This is the fixed root of a rope-driven robot finger: it carries the first joint and takes the end thrust of that joint's two rope sheaths. Make one.

Datum: the joint's axis, which is y; x points to the fingertip, z to the finger's back; mm.
- Two upright plates hold it, faces at y ±12.5, with M3 screws from both sides at (x, z) = (−22, 7.5) and (−30, −7.5).
- The first link's fork turns on the axis, 0 to 90 degrees. Its gap runs from y −5.25 to 5.75, and a bush of 6 with a 0.5 collar on the +y side goes between. A lug in the fork, from radius 5.1 outward on the palm side and 82 degrees long, must be stopped at both ends.
- A rope drum, 14.8 in radius, turns with the fork at y −8 to −12.3.
- Sheaths of 1.6 arrive from behind, in line with the ropes (0.6) at y −10, z ±13. Thrust up to 95 N.

Everything the finger does ends in this block, and its holes must line up with drum and joint. I mill it from 6061-T6 rather than print it: the threads and the bush's seat need metal.

The body is 20 × 25 × 33 mm and fills the gap between the plates. Its front face stands at x −16, which clears the drum by 1.2 mm. From it a tongue 10 mm thick reaches the axis and ends in a 9 mm radius. On the palm side the tongue steps in to 4.8 mm over 172 degrees; the 82-degree lug runs there and meets an end after 90 degrees. The step leaves 1.8 mm of metal round the bush.

The sheaths' seats are 1.7 mm wide and 13 mm deep from the rear, so the sheaths are well guided, and 1 mm holes take the ropes on. The M3 threads are 7 mm deep; their pilots stop 7 mm short of each other.

The model, in CadQuery:

```python
"""Knuckle block. Stands between the two brackets, carries the knuckle's tongue, and seats its two sheaths in line with the drum."""

import math
import cadquery as cq

TONGUE_T = 10
TONGUE_R = 9
TRACK_R = 4.8
TRACK_ANGLE = 172
TRACK_FILLET = 1.6
LEAD_IN = 0.3
BUSH_D = 6
DRUM_RADII = (13, 12, 8)
DRUM_Y = 10
CLOSING = -1
OPENING = 1
SEAT_D = 1.7
ROPE_HOLE_D = 1
BLOCK_X, BLOCK_W, BLOCK_H, BLOCK_SEAT_L = (-36, -16), 25, 33, 13
BLOCK_SCREWS = [(-22, 7.5), (-30, -7.5)]
BLOCK_THREAD_L = 7
BLOCK_PILOT_L = 9


def polar(r, angle):
    return (r * math.cos(math.radians(angle)), r * math.sin(math.radians(angle)))


def side_of(k):
    """The side, along Y, on which the drum of joint k lies."""
    return 1 if k % 2 else -1


def tongue_outline(shoulder, root):
    """The tongue about its pin, with the step in which the stop lug runs; root is its height at the shoulder."""
    crest_angle = math.degrees(math.atan2(root, -shoulder) - math.acos(TONGUE_R / math.hypot(root, shoulder)))
    return (
        cq.Workplane("XZ")
        .moveTo(*polar(TONGUE_R, crest_angle))
        .lineTo(-shoulder, root)
        .lineTo(*polar(-shoulder / math.cos(math.radians(TRACK_ANGLE)), -TRACK_ANGLE))
        .lineTo(*polar(TRACK_R, -TRACK_ANGLE))
        .threePointArc(polar(TRACK_R, -TRACK_ANGLE / 2), (TRACK_R, 0))
        .lineTo(TONGUE_R, 0)
        .threePointArc(polar(TONGUE_R, crest_angle / 2), polar(TONGUE_R, crest_angle))
        .close()
    )


tongue = (
    tongue_outline(-BLOCK_X[1], BLOCK_H / 2)
    .extrude(TONGUE_T / 2, both=True)
    .edges("|Y")
    .filter(lambda e: math.hypot(e.Center().x, e.Center().z) < TRACK_R + 0.1)
    .fillet(TRACK_FILLET)
)

block = (
    cq.Workplane("XY", origin=((BLOCK_X[0] + BLOCK_X[1]) / 2, 0, 0))
    .box(BLOCK_X[1] - BLOCK_X[0], BLOCK_W, BLOCK_H)
    .union(tongue)
)

block = (
    block.copyWorkplane(cq.Workplane("ZX", origin=(0, TONGUE_T / 2, 0)))
    .pushPoints([(0, 0)])
    .cskHole(BUSH_D, BUSH_D + 2 * LEAD_IN, 90)
)

block = (
    block.copyWorkplane(cq.Workplane("XZ", origin=(0, -BLOCK_W / 2, 0)))
    .pushPoints(BLOCK_SCREWS)
    .cboreHole(2.5, 3, BLOCK_THREAD_L, BLOCK_PILOT_L)
    .copyWorkplane(cq.Workplane("ZX", origin=(0, BLOCK_W / 2, 0)))
    .pushPoints([(z, x) for x, z in BLOCK_SCREWS])
    .cboreHole(2.5, 3, BLOCK_THREAD_L, BLOCK_PILOT_L)
)

result = (
    block.copyWorkplane(cq.Workplane("ZY", origin=(BLOCK_X[0], 0, 0)))
    .pushPoints([(strand * DRUM_RADII[0], side_of(0) * DRUM_Y) for strand in (CLOSING, OPENING)])
    .cboreHole(ROPE_HOLE_D, SEAT_D, BLOCK_SEAT_L)
)
```
